- Needed: 500,000 a year, for a micro servo that fits a 24 x 13 mm pocket.
- Job: close the body from below, back the circuit board, keep the motor in place and grip the lead.
- Datum: centre of the body's underside, z up, mm.
- Mates at z 4.5 with a 23.4 x 12.4 body, corners R1.8, which has a rebate 0.55 in from the outline and 0.65 deep. The body's four screw posts, R1.55 there, stand in the rebate down to the seam.
- Motor at x 6: Ø10 can with flats 8 apart across x, end cap z 1.65, Ø3 bush down to 1.15, solder tags at y ±3.6 down to 1.05. Its length varies a little. Two Ø0.5 wires run from the board over the floor to the tags.
- Board underside z 4.5, x −10.45 to 1.75, 9.9 wide. Assembly pushes it down with up to 27 N.
- Lead: three Ø1 wires side by side, leaving through the −x wall just under the seam; buyers tug it.
- Four Ø1 screws at x ±10.1, y ±4.6; heads Ø1.9 x 0.83, not to stand proud.
- The inside should be visible.

This is a tray with 1.1 mm walls, injection moulded in clear ABS and drawn straight off at the seam. A 0.5 mm lip locates it with 0.05 mm of play a side.

Four rests reach up to z 4.5, two on the end wall and two on the side walls. They take the assembly push near the board's edges and leave the floor free for wires.

The motor must be held, but an over-long one must not keep the seam open. The screw posts' feet stop 0.25 mm below its end cap, and two small pips fill 0.2 mm of that gap. They crush if the motor is long. The floor thins to 0.9 mm under the tags and bush, leaving 0.15 and 0.25 mm clear. But the Ø0.5 wires pass under the end cap, where the full floor leaves them 0.55 mm, so as drawn a motor more than 0.05 mm over length pinches them. The two tag pockets must run on to the can's edge at x 2, with the wires laid in them; a motor 0.15 mm over length then still leaves them 0.6 mm. It must be bought to that limit: beyond it the tags meet the floor before the end cap meets the feet.

The lead's notch is 3.15 mm wide and 1 mm deep. A rounded rib across it squeezes the wires by 0.2 mm against the body above. Counterbores 0.9 mm deep sink the screw heads by 0.07 mm.

The part in FreeCAD (millimetres):

```python
"""Bottom cover."""

import math

import FreeCAD as App
import Part
from FreeCAD import Vector

LENGTH = 23.4
WIDTH = 12.4
CORNER_R = 1.8
BOTTOM_EDGE_R = 0.8
LOW_SEAM, HIGH_SEAM = 4.5, 14.6
WALL, DRAFT = 1.1, 0.6
INSIDE_R = 0.3
PLAY = 0.05  # a side, at lips and seats
CLEAR = 0.15  # spare width in the lead's notch
STACK_ROOM = 0.25  # between the motor's end cap and the feet, so that the case shuts on its seam
LIP = 0.5  # height of the locating lips
THIN_WALL = 0.9  # floor under the motor's tags and rear bush
DECK = 0.95
DECK_UNDER = HIGH_SEAM - DECK
OUTPUT_X = -5.5
SHAFT_GAP = 5.8
MOTOR_GAP = 5.7
PIN_X = OUTPUT_X + SHAFT_GAP
MOTOR_X = PIN_X + MOTOR_GAP
SCREW_X, SCREW_Y = 10.1, 4.6
SCREWS = [(sx * SCREW_X, sy * SCREW_Y) for sx in (-1, 1) for sy in (-1, 1)]
SCREW_CLEAR_D = 1.1
SCREW_MOUTH_D = 1.3
POST_R = 1.6
POST_FOOT_R = 2.1
HEAD_SEAT, HEAD_SEAT_D = 0.9, 2.1
MOTOR_D = 10
MOTOR_FLATS = 8
MOTOR_LENGTH = 12
MOTOR_TAG_Y = 3.6
TAG_POCKET = (3, 1.6)
MOTOR_PLAY = 0.17  # a side, at the mouth of its drafted pocket
MOTOR_END = DECK_UNDER - MOTOR_LENGTH
POST_FOOT_TOP = MOTOR_END - STACK_ROOM
BUSH_POCKET_D = 3.6  # in the cover, under the rear bush
PIP_X, PIP_Y, PIP_D, PIP_TIP_D = 3, 3.3, 0.5, 0.3  # crush pips under the end cap, from the motor's axis
PARTITION = 1.25  # width of the rests on the side walls
PARTITION_X = MOTOR_X - MOTOR_FLATS / 2 - 2 * PLAY - PARTITION / 2
REST_REACH, REST_WIDTH, REST_Y = 0.8, 1.4, 2.7  # ribs that trap the board
WIRE_D = 1
NOTCH_WIDTH, PINCH = 3 * WIRE_D + CLEAR, 0.2  # the ribbon's way out, and the rib that squeezes it


def taper(depth):
    """How far a drafted wall leans in over a depth."""
    return depth * math.tan(math.radians(DRAFT))


def four_sides(x, y, end_x, end_y, mid_x, mid_y, z):
    """Four straight sides at +-x and +-y, joined by arcs through (+-mid_x, +-mid_y)."""
    def side(x1, y1, x2, y2):
        return Part.LineSegment(Vector(x1, y1, z), Vector(x2, y2, z)).toShape()

    def corner(x1, y1, xm, ym, x2, y2):
        return Part.Arc(Vector(x1, y1, z), Vector(xm, ym, z), Vector(x2, y2, z)).toShape()

    return Part.Wire([
        side(x, -end_y, x, end_y),
        corner(x, end_y, mid_x, mid_y, end_x, y),
        side(end_x, y, -end_x, y),
        corner(-end_x, y, -mid_x, mid_y, -x, end_y),
        side(-x, end_y, -x, -end_y),
        corner(-x, -end_y, -mid_x, -mid_y, -end_x, -y),
        side(-end_x, -y, end_x, -y),
        corner(end_x, -y, mid_x, -mid_y, x, -end_y),
    ])


def rounded_rectangle(length, width, r, z):
    x, y = length / 2, width / 2
    k = r * (1 - math.sqrt(0.5))
    return four_sides(x, y, x - r, y - r, x - k, y - k, z)


def inside_outline(inset, z, post_r=POST_R):
    """The case's outline, set in, with the four screw posts left standing."""
    x, y = LENGTH / 2 - inset, WIDTH / 2 - inset
    end_x = SCREW_X - math.sqrt(post_r ** 2 - (y - SCREW_Y) ** 2)
    end_y = SCREW_Y - math.sqrt(post_r ** 2 - (x - SCREW_X) ** 2)
    k = post_r * math.sqrt(0.5)
    return four_sides(x, y, end_x, end_y, SCREW_X - k, SCREW_Y - k, z)


def motor_outline(grow, z):
    r = MOTOR_D / 2 + grow
    x = MOTOR_FLATS / 2 + grow
    y = math.sqrt(r ** 2 - x ** 2)
    a, b = Vector(MOTOR_X + x, -y, z), Vector(MOTOR_X + x, y, z)
    c, d = Vector(MOTOR_X - x, y, z), Vector(MOTOR_X - x, -y, z)
    return Part.Wire([
        Part.LineSegment(a, b).toShape(),
        Part.Arc(b, Vector(MOTOR_X, r, z), c).toShape(),
        Part.LineSegment(c, d).toShape(),
        Part.Arc(d, Vector(MOTOR_X, -r, z), a).toShape(),
    ])


def round_floor(shape, z, r):
    """Fillet all the edges that lie at the height z, the shape's lowest."""
    return shape.makeFillet(r, [e for e in shape.Edges if e.BoundBox.ZMax < z + 0.1])


def rest(x, y, length, width):
    """A drafted block from the floor to the seam, centred on (x, y)."""
    wires = []
    for z, inset in ((WALL, 0), (LOW_SEAM, taper(LOW_SEAM - WALL))):
        dx, dy = length / 2 - inset, width / 2 - inset
        wires.append(Part.makePolygon([
            Vector(x - dx, y - dy, z),
            Vector(x + dx, y - dy, z),
            Vector(x + dx, y + dy, z),
            Vector(x - dx, y + dy, z),
            Vector(x - dx, y - dy, z),
        ]))
    return Part.makeLoft(wires, True, True)


# Tray with its locating lip
lean = taper(LOW_SEAM)
cover = Part.makeLoft([
    rounded_rectangle(LENGTH - 2 * lean, WIDTH - 2 * lean, CORNER_R - lean, 0),
    rounded_rectangle(LENGTH, WIDTH, CORNER_R, LOW_SEAM),
], True, True)
cover = round_floor(cover, 0, BOTTOM_EDGE_R)

lean = taper(LOW_SEAM - WALL)
hollow = Part.makeLoft([
    inside_outline(WALL + lean, WALL, POST_R + lean),
    inside_outline(WALL, LOW_SEAM),
], True, True)
cover = cover.cut(round_floor(hollow, WALL, INSIDE_R))

lip = Part.Face(inside_outline(WALL / 2 + PLAY, LOW_SEAM)).extrude(Vector(0, 0, LIP))
lip = lip.cut(Part.makeBox(LENGTH - 2 * WALL, WIDTH - 2 * WALL, 3 * LIP,
                           Vector(-LENGTH / 2 + WALL, -WIDTH / 2 + WALL, LOW_SEAM - LIP)))
cover = cover.fuse(lip.Solids).removeSplitter()

motor = Part.makeLoft([
    motor_outline(MOTOR_PLAY - taper(LOW_SEAM + LIP - WALL), WALL),
    motor_outline(MOTOR_PLAY, LOW_SEAM + LIP),
], True, True)
cover = cover.cut(motor).removeSplitter()

# Feet of the screw posts, rests under the board, and pockets under the motor's solder tags and rear bush
foot_height = POST_FOOT_TOP - WALL
foot_limit = Part.Face(
    rounded_rectangle(LENGTH - WALL, WIDTH - WALL, CORNER_R - WALL / 2, WALL)
).extrude(Vector(0, 0, foot_height))
feet = []
for x, y in SCREWS:
    foot = Part.makeCylinder(POST_FOOT_R, foot_height, Vector(x, y, WALL))
    feet += foot.common(foot_limit).Solids
cover = cover.fuse(feet).removeSplitter()

rests = []
for side in (-1, 1):
    # Two ribs on the end wall, under the board
    rests.append(rest(-LENGTH / 2 + WALL + (REST_REACH - WALL / 4) / 2, side * REST_Y,
                      REST_REACH + WALL / 4, REST_WIDTH))
    rests.append(rest(PARTITION_X, side * (WIDTH - 2 * WALL - REST_REACH + WALL / 4) / 2,
                      PARTITION, REST_REACH + WALL / 4))
cover = cover.fuse(rests).removeSplitter()

pockets = [Part.makeCylinder(BUSH_POCKET_D / 2, WALL - THIN_WALL, Vector(MOTOR_X, 0, THIN_WALL))]
for side in (-1, 1):
    pocket = Part.Face(rounded_rectangle(*TAG_POCKET, INSIDE_R, THIN_WALL)).extrude(Vector(0, 0, WALL - THIN_WALL))
    pockets.append(pocket.translated(Vector(MOTOR_X, side * MOTOR_TAG_Y, 0)))
cover = cover.cut(pockets)

# Pips on two of the feet trap the motor, and crush under a long one
pips = [Part.makeCone(PIP_D / 2, PIP_TIP_D / 2, STACK_ROOM - PLAY,
                      Vector(MOTOR_X + PIP_X, side * PIP_Y, POST_FOOT_TOP)) for side in (-1, 1)]
cover = cover.fuse(pips).removeSplitter()

# Notch for the ribbon; its round rib pinches the wires against the body above
cover = cover.cut(Part.makeBox(3 * WALL, NOTCH_WIDTH, WIRE_D + LIP,
                               Vector(-LENGTH / 2 - 1.5 * WALL, -NOTCH_WIDTH / 2, LOW_SEAM - WIRE_D)))
rib = Part.makeCylinder(PINCH, NOTCH_WIDTH,
                        Vector(-LENGTH / 2 + WALL / 3, -NOTCH_WIDTH / 2, LOW_SEAM - WIRE_D), Vector(0, 1, 0))
cover = cover.fuse(rib).removeSplitter()

# Screw holes, counterbored for the heads
holes = []
for x, y in SCREWS:
    seat = Part.makeCylinder(HEAD_SEAT_D / 2, HEAD_SEAT, Vector(x, y, 0))
    holes.append(seat.fuse(Part.makeCone(SCREW_CLEAR_D / 2, SCREW_MOUTH_D / 2, LOW_SEAM, Vector(x, y, 0))))
cover = cover.cut(holes).removeSplitter()

result = cover
Part.show(result)
```
